In a toy quadcopter, a soft lithium pouch cell, 19 by 17 by 8.5 mm and 3.8 g, lies flat in a vented bay and must not strike the bay's walls when the craft falls from 2 m. Facing the middle of each of its four sides is a pillar about 2.7 mm wide that leans outward by 4°; at the cell's half height the gap is 1.2 mm at the two ends and 2.2 mm at the two long sides. One piece goes on each side, 800,000 a year, and the cell with its pieces must still drop in from above.

A 2 m fall gives the 3.8 g cell about 0.075 J, which has to be taken up without a hard edge reaching the pouch. A block of firm foam keeps the pillar's edges covered, but takes up only a small part of the blow: at a generous 0.5 MPa on its 17 mm², squeezed through its whole 1.5 mm, about 0.013 J, or under a fifth. The rest goes into the give of the cage and into the pouch itself. A steel-rule die cuts the block from sheet that already has adhesive on one face.

It is 3 mm wide, just more than the pillar, so the air slots on either side stay open. Its 6 mm height covers most of the cell's 8.5 mm side and spreads the push.

One thickness, 1.5 mm, serves all four places. At the ends it is squeezed by about 0.3 mm and centres the cell along its length; at the long sides it leaves 0.7 mm free, so only two of the four rub as the cell goes in. The pillars' lean helps it in. The corners are rounded to 1 mm. How much of the blow the foam absorbs is to be tested. So is whether the pouch stands the rest: before the die is ordered, craft with cells in them are dropped from 2 m onto each side and each upright corner of the cage, and the pouches checked for dents, swelling and leaks. The corners are the harder test: the cell lies turned by 45° in the craft, so a fall on a corner drives it squarely at one pillar.

The part in FreeCAD (millimetres):

```python
"""Cell bumper. Firm foam at its free thickness, stuck to each side of the cell: it keeps the pouch off the pillars between the vents."""

import math

import FreeCAD as App
import Part
from FreeCAD import Vector

BUMPER = (3.0, 6.0, 1.5)
FOAM_R = 1.0


def foam_block(length, width, thickness):
    x, y, r = length / 2, width / 2, FOAM_R
    m = r * (1 - math.sqrt(0.5))
    outline = Part.Wire([
        Part.LineSegment(Vector(-x + r, -y, 0), Vector(x - r, -y, 0)).toShape(),
        Part.Arc(Vector(x - r, -y, 0), Vector(x - m, -y + m, 0), Vector(x, -y + r, 0)).toShape(),
        Part.LineSegment(Vector(x, -y + r, 0), Vector(x, y - r, 0)).toShape(),
        Part.Arc(Vector(x, y - r, 0), Vector(x - m, y - m, 0), Vector(x - r, y, 0)).toShape(),
        Part.LineSegment(Vector(x - r, y, 0), Vector(-x + r, y, 0)).toShape(),
        Part.Arc(Vector(-x + r, y, 0), Vector(-x + m, y - m, 0), Vector(-x, y - r, 0)).toShape(),
        Part.LineSegment(Vector(-x, y - r, 0), Vector(-x, -y + r, 0)).toShape(),
        Part.Arc(Vector(-x, -y + r, 0), Vector(-x + m, -y + m, 0), Vector(-x + r, -y, 0)).toShape(),
    ])
    return Part.Face(outline).extrude(Vector(0, 0, thickness))


result = foam_block(*BUMPER)
Part.show(result)
```
